This is the floor of a small racing quadcopter, and it carries everything else. The datum is the centre of the board stack, x across and y toward the tail, in mm.

- Four arms, 15 wide, lie against its underside, and a second plate clamps them from below. Each has an inner M3 bolt at (±15.25, ±15.25) and an outer one at (±25.96, -22.61) in front or (±24.03, 24.83) behind. The bolts come up from below and must find their thread here, so that nobody has to hold a nut on top. The inner four run on up and carry the boards.
- Eight 5 mm posts with M3 threads stand on top at (±15.25, -59.5), (±15.25, ±33.5) and (±10, 63).
- A camera, 19 wide, tilts between the two front posts about (0, -66), 19.55 above the plate; the nose is notched to clear it.
- Two battery leads, 6.4 wide together, are tied down at (6.4, 28), and a 3 mm aerial tube at (-3, 63), turned 22°.

Each arm lifts with 10 N, 91.5 from its inner bolt. Expect crashes and wet grass. We build 2,000 a year.

The plate has to hold threads, spread the arm loads and stay light. I cut it by laser from 1.9 mm 7075-T6 sheet, then tumble and anodise it. That thickness is too thin for useful M3 threads, so the eight arm and stack holes are 4.2 mm and take press nuts, of the hardened kind, as this sheet is too hard for common ones.

A lobe runs out over each arm, to 18 mm from the inner bolt. The front lobes are 13 mm wide; the rear ones merge into the plate's sides. The narrowest section between the arms is the middle, where a 12 mm hole that saves weight leaves 16.2 mm of plate. If it alone took the lift of both front arms, whose motors are 67 mm ahead, it would see 20 × 67/(16.2 × 1.9²/6) = 137 MPa, under a third of yield.

The posts get 3.2 mm clearance holes with 5 mm of plate from their centres to the nose and tail edges. Pairs of 3.2 mm holes, 8.4 and 5 mm apart, pass the ties beside the leads and the aerial tube.

The part in CadQuery (millimetres):

```python
"""Lower plate."""

from math import radians, tan
import cadquery as cq

M3_CLEAR = 3.2
PRESS_NUT_HOLE = 4.2
PLATE_T = 1.9
STACK = 30.5 / 2  # the standard 30.5 square of flight boards
NOSE_Y, BAY_Y, TAIL_Y, TAIL_X = -59.5, 33.5, 63, 10
STANDOFFS = [(s * x, y) for x, y in ((STACK, NOSE_Y), (STACK, -BAY_Y), (STACK, BAY_Y), (TAIL_X, TAIL_Y)) for s in (1, -1)]
EAR = 5  # plate round a standoff's screw
BODY_X = STACK + EAR
NOTCH_X, NOTCH_Y, NOTCH_R = 11.2, -52.5, 10  # clears the camera
LOBE_L = 18
LOWER_LOBE_W = 13
CROTCH_R = 12
CENTRE_HOLE_D = 12  # lightens the plate
FRONT_SWEEP, REAR_SWEEP = 34.5, 47.5
ARM_BOLT_X = 13
CORNERS = [((STACK, -STACK), -FRONT_SWEEP), ((-STACK, -STACK), 180 + FRONT_SWEEP),
           ((-STACK, STACK), 180 - REAR_SWEEP), ((STACK, STACK), REAR_SWEEP)]
TIE_T = 1
LEAD_D, LEAD_TIE_X, LEAD_TIE_Y = 3.2, 6.4, 28  # the 14 AWG battery leads; a tie through the lower plate takes the pull on their plug
BAY_X = -3  # the aerial tube lies beside the battery leads
AERIAL_TUBE_D = 3
AERIAL_SWEEP = 22
AERIAL_AT = cq.Location((BAY_X, TAIL_Y, 0), (0, 0, 1), AERIAL_SWEEP)
ARMS = [cq.Location((x, y, 0), (0, 0, 1), heading) for (x, y), heading in CORNERS]
FRONT, REAR = ARMS[0], ARMS[3]  # the left pair


def point_at(place, x, y=0):
    """The plate's x, y of a point given in the frame of a place."""
    return (place * cq.Location((x, y, 0))).toTuple()[0][:2]


ARM_BOLTS = [point_at(arm, ARM_BOLT_X) for arm in ARMS]
STACK_BOLTS = [bolt for bolt, _ in CORNERS]


def both_sides(half):
    """The corners of one side, then their mirror images."""
    return half + [(-x, *rest) for x, *rest in reversed(half)]


def rounded_outline(corners):
    """A plate's outline through (x, y, radius) corners."""
    points, bends = [cq.Vector(x, y, 0) for x, y, _ in corners], []
    for k, (at, (_, _, r)) in enumerate(zip(points, corners)):
        come, go = (at - points[k - 1]).normalized(), (points[(k + 1) % len(points)] - at).normalized()
        reach = r * tan(come.getAngle(go) / 2)
        bends.append((at - come * reach, at + go * reach))
    outline = cq.Workplane("XY").moveTo(bends[-1][1].x, bends[-1][1].y)
    for start, end in bends:
        outline = outline.lineTo(start.x, start.y).tangentArcPoint((end.x, end.y), relative=False)
    return outline.close()


NOSE_CORNERS = [(NOTCH_X - 2.6, NOTCH_Y, NOTCH_R), (NOTCH_X, NOSE_Y - EAR, 4), (BODY_X, NOSE_Y - EAR, EAR)]
TAIL_CORNER = (TAIL_X + EAR - 0.7, TAIL_Y + EAR, EAR)


def lobe(arm, width, *radii):
    """The outer corners of the lobe over an arm's root, one for each radius."""
    return [(*point_at(arm, LOBE_L, side * width / 2), r) for side, r in zip((-1, 1), radii)]


def lobe_flank(arm, offset_y, x):
    """Where the line that runs beside an arm's middle crosses x."""
    (x0, y0), (x1, y1) = point_at(arm, 0, offset_y), point_at(arm, LOBE_L, offset_y)
    return x, y0 + (x - x0) * (y1 - y0) / (x1 - x0)


def lobe_crotch(width):
    """Where the front and the rear lobe meet at the side."""
    gap = lobe_flank(FRONT, width / 2, 0)[1] - lobe_flank(REAR, -width / 2, 0)[1]
    return lobe_flank(FRONT, width / 2, gap / (tan(radians(FRONT_SWEEP)) + tan(radians(REAR_SWEEP))))


w = LOWER_LOBE_W
lobes = [(BODY_X, -BAY_Y, 7), *lobe(FRONT, w, EAR, EAR), (*lobe_crotch(w), CROTCH_R), *lobe(REAR, w, EAR), (BODY_X, BAY_Y + 1.5, 8)]

# for the ties of the leads and the aerial
tie_holes = [
    point_at(at, side * (bundle / 2 + TIE_T))
    for at, bundle in ((cq.Location((LEAD_TIE_X, LEAD_TIE_Y, 0)), 2 * LEAD_D), (AERIAL_AT, AERIAL_TUBE_D))
    for side in (-1, 1)
]

plate = (
    rounded_outline(both_sides([*NOSE_CORNERS, *lobes, TAIL_CORNER]))
    .extrude(PLATE_T)
    .pushPoints(STANDOFFS + tie_holes)
    .circle(M3_CLEAR / 2)
    .cutBlind(PLATE_T)
    .pushPoints(STACK_BOLTS + ARM_BOLTS)
    .circle(PRESS_NUT_HOLE / 2)
    .cutBlind(PLATE_T)
    .pushPoints([(0, 0)])
    .circle(CENTRE_HOLE_D / 2)
    .cutBlind(PLATE_T)
)

result = plate
```
